At the rear of a measuring machine, the computer's network and video cables plug into two feed-through sockets, which need a place beside the left rear leg. The leg is a painted 100 mm square steel tube; take its left face, 380 mm above the floor, as datum. Each socket has an M22 x 1 thread, a 28 mm flange at the rear and a 28 mm ring nut at the front, with plugs on both sides, and their centres should lie 38 and 88 mm out from the leg, with the flanges seated 16 mm in front of the leg's rear face. Someone may trip over a cable and pull with 50 N. 12 are needed a year.

A flat plate standing out from the leg gives free access from both sides, so no bends are needed. I cut it by laser from 3 mm S235, weld its edge to the leg and paint the two together.

It reaches 113 mm out and is 50 mm high, which leaves 11 mm round the 28 mm flanges above and below. The two holes are 22.3 mm, for the M22 threads. The outer corners are rounded to 8 mm, since people pass here.

A 50 N pull at the outer socket gives 50 x 88 = 4400 N mm at the leg, or 59 MPa in the 50 x 3 mm section. Across the inner hole the moment is smaller, but only 27.7 mm of width is left, and the stress is about the same, 60 MPa. Both are well below the steel's 235 MPa.

The part in FreeCAD (millimetres):

```python
"""Socket plate, where it stands in the machine: x to the right and y to the rear from the machine's middle, z up from the floor.

The leg's left face lies at x = -757, its rear face at y = 606.
"""

import FreeCAD as App
import Part
from FreeCAD import Vector

FRONT = Vector(0, -1, 0)


def about(half, middle=0):
    return (middle - half, middle + half)


STAND_X = 757
SOCKET_THREAD = 22
SOCKET_PLATE_T, SOCKET_PLATE_END, SOCKET_PLATE_ZS = 3, -870, about(25, 380)
LEG_SOCKETS = {piece: Vector(x, 590, sum(SOCKET_PLATE_ZS) / 2) for piece, x in (("Network socket", -795), ("Video socket", -845))}  # for the computer


def block(xs, ys, zs):
    """A box between these limits."""
    size = [abs(b - a) for a, b in (xs, ys, zs)]
    return Part.makeBox(*size, Vector(min(xs), min(ys), min(zs)))


def holes(shape, d, depth, places, way):
    return shape.cut([Part.makeCylinder(d / 2, depth, p, way) for p in places])


def make_socket_plate():
    faces = list(LEG_SOCKETS.values())
    plate = block((SOCKET_PLATE_END, -STAND_X), (faces[0].y - SOCKET_PLATE_T, faces[0].y), SOCKET_PLATE_ZS)
    corners = [
        e for e in plate.Edges
        if abs(e.CenterOfMass.x - SOCKET_PLATE_END) < 0.01 and abs(e.Length - SOCKET_PLATE_T) < 0.01
    ]
    plate = plate.makeFillet(8, corners)
    return holes(plate, SOCKET_THREAD + 0.3, SOCKET_PLATE_T, faces, FRONT)


result = make_socket_plate()
Part.show(result)
```
